This gear drives a robot's saddle along a rack, to the moulding and back.

1. The rack is hardened and ground: module 2, 20°, 24 mm wide. Measured from the shaft's shoulder, it lies from 1.5 to 25.5 mm.
2. The shaft's axis is 30 mm from the rack's pitch line, and can be shifted 1.5 mm either way.
3. The shaft is 20 mm in diameter, with a seat 25.5 mm long beyond the shoulder. Its key is 6 mm wide and stands 2.5 mm proud.
4. A washer and an M6 screw in the shaft's end hold the gear on.
5. Peak torque is 68 N m in both directions, at up to 300 rpm, reversing several times a cycle.
6. Play in the mesh must stay small for years, round the clock.
7. One per robot, 80 a year.

A pitch radius of 30 mm at module 2 means 30 teeth. Their thickness is reduced for 0.12 mm of backlash at the nominal distance; the shaft's adjustment does the rest.

The face is 26 mm wide. It covers the whole rack and stands 0.5 mm past the end of the shaft, so the washer presses on the gear and not on the shaft.

Peak torque puts 68 / 0.03 = 2,270 N on the teeth. On 24 mm of face that is about 130 MPa at the root, so strength is no problem. Wear against a hardened rack is, and the teeth are therefore induction hardened. C45 suits that.

The blank is turned, its keyway broached and the teeth hobbed. The bore is finish-turned after hardening, which would otherwise leave it out of true.

The model, in CadQuery:

```python
"""Pinion."""

import math
import cadquery as cq

LEAD_IN = 0.5
KEY_PLAY = 0.3
KEYWAY_R = 0.5
REDUCER = {
    "crosswise": dict(shaft=20, key=(6, 2.5)),
}
MODULE, PINION_TEETH, PINION_W, BACKLASH = 2, 30, 26, 0.12


def keyway(hub, gear, length):
    """A hub's bore and its keyway to DIN 6885."""
    wide, high = gear["key"]
    slot = (
        cq.Workplane("XY")
        .box(gear["shaft"] / 2 + high + KEY_PLAY, wide, length, centered=(False, True, False))
        .edges("|Z")
        .fillet(KEYWAY_R)
    )
    return (
        hub.faces(">Z")
        .workplane(origin=(0, 0, 0))
        .cskHole(gear["shaft"], gear["shaft"] + 2 * LEAD_IN, 90)
        .cut(slot)
    )


def make_pinion():
    r, angle = MODULE * PINION_TEETH / 2, math.radians(20)
    base, root, tip = r * math.cos(angle), r - 1.25 * MODULE, r + MODULE
    involute = lambda a: math.tan(a) - a
    half = lambda s: (MODULE * math.pi / 2 - BACKLASH) / (2 * r) + involute(angle) - involute(math.acos(min(base / s, 1)))
    polar = lambda s, a: (s * math.cos(a), s * math.sin(a))
    step = 2 * math.pi / PINION_TEETH

    profile = cq.Workplane("XY").moveTo(*polar(root, -half(root)))
    for k in range(PINION_TEETH):
        middle = k * step
        profile = (
            profile.lineTo(*polar(base, middle - half(base)))
            .threePointArc(polar(r, middle - half(r)), polar(tip, middle - half(tip)))
            .threePointArc(polar(tip, middle), polar(tip, middle + half(tip)))
            .threePointArc(polar(r, middle + half(r)), polar(base, middle + half(base)))
            .lineTo(*polar(root, middle + half(root)))
            .threePointArc(polar(root, middle + step / 2), polar(root, middle + step - half(root)))
        )
    pinion = profile.close().extrude(PINION_W)
    return keyway(pinion, REDUCER["crosswise"], PINION_W)


result = make_pinion()
```
